- Outer skin of a furnace door's water jacket; 20 a year.
- Datum: the chamber's upright axis. The door is a shallow arc in front of it.
- The skin closes the space between two level end plates, 830 mm apart and of 275 mm radius. Its two upright edges meet a flat flange, 115 mm in front of the axis.
- The door's inner wall has 255 mm outside radius. Baffles on it reach to 271.5 mm.
- A window block, 156 mm wide and 440 mm high, stands through the skin in the middle, directly under the upper end plate.
- The skin goes on last, from the front, when all these are in place. Every edge must be watertight.
- Water at 1.8 bar inside, room air outside. The surface can be touched and must stay below 60 °C.

Water pushes this skin outward, so it is stretched and can't buckle. Thin sheet will do: at 3 mm the hoop stress is 0.18 x 272 / 3 = 16 MPa. I use stainless 304, as it stays in water and is welded along every edge.

The blank is about 620 x 829 mm, cut by laser with the window's notch already in it, then rolled to 272 mm inside radius. That leaves 0.5 mm over the baffles, and brings the outside flush with the end plates. The arc covers 130°. As this is less than half a circle, the arc lets the finished skin be put on from the front. Its height must let it in too. At 830 mm it would just fill the space between the end plates, and the notch's floor would touch the underside of the window block, so there would be no play. I therefore make the skin 829 mm high, with the notch still 440 mm deep. Set midway, it has 0.5 mm at each plate and under the block, which the welds fill.

The notch is 440 mm deep and open at the top, because the window block reaches the end plate. Its upright edges are radial: 0.1 mm from the block at the inner face and 1 mm at the outer. This makes a groove for the weld. There are no other holes.

The model, in build123d:

```python
"""Door jacket."""

from math import asin, cos, degrees, radians, sin
from build123d import *

UP = Vector(0, 0, 1)


def polar(r, angle):
    return r * cos(radians(angle)), r * sin(radians(angle))


def about(middle, half):
    return middle - half, middle + half


WELD_GAP = 0.2
END_GAP = 0.5  # at each end plate and under the window block
JACKET_R = 275
JACKET_T = 3
INSIDE_H = 830
SPLIT_Y = -95
BODY_FLANGE_T = 25
DOOR_FLANGE_T = 20
BODY_Y, DOOR_Y = SPLIT_Y + BODY_FLANGE_T, SPLIT_Y - DOOR_FLANGE_T
WINDOW_W = 156
WINDOW_H = 440
CUT = Mode.SUBTRACT


def prism(points, span, plane=Plane.XY, r=0.0, mode=Mode.ADD):
    """A third number on a point is that corner's own radius."""
    with BuildSketch(plane.offset(span[0])) as outline:
        Polygon(*[point[:2] for point in points], align=None)
        for x, y, radius, *_ in [(*point, r) for point in points]:
            if radius:
                fillet(outline.vertices().sort_by_distance((x, y, 0))[0], radius)
    extrude(outline.sketch, span[1] - span[0], dir=plane.z_dir, mode=mode)


def shell_edge(inner, t, door):
    """The angle from +x at which a rolled wall meets the door's or the body's flange."""
    return degrees(asin(DOOR_Y / inner if door else BODY_Y / (inner + t)))


def shell(inner, t, door):
    edge = shell_edge(inner, t, door)
    with BuildSketch(Plane.XY.offset(END_GAP)) as plan:
        Circle(inner + t)
        Circle(inner, mode=CUT)
        Polygon((0, 0), polar(600, 180 - edge), (0, -600), polar(600, edge), align=None, mode=Mode.INTERSECT if door else CUT)
    extrude(plan.sketch, INSIDE_H - 2 * END_GAP, dir=UP)


def notch_angle(inner):
    """Half the angle of the notch for the window; its edges open outward for the weld."""
    return degrees(asin((WINDOW_W + WELD_GAP) / 2 / inner))


inner = JACKET_R - JACKET_T
t = JACKET_T

with BuildPart() as wall:
    shell(inner, t, True)
    prism([(0, 0), *[polar(2 * inner, angle) for angle in about(-90, notch_angle(inner))]], (INSIDE_H - END_GAP - WINDOW_H, INSIDE_H), mode=CUT)

result = wall.part
```
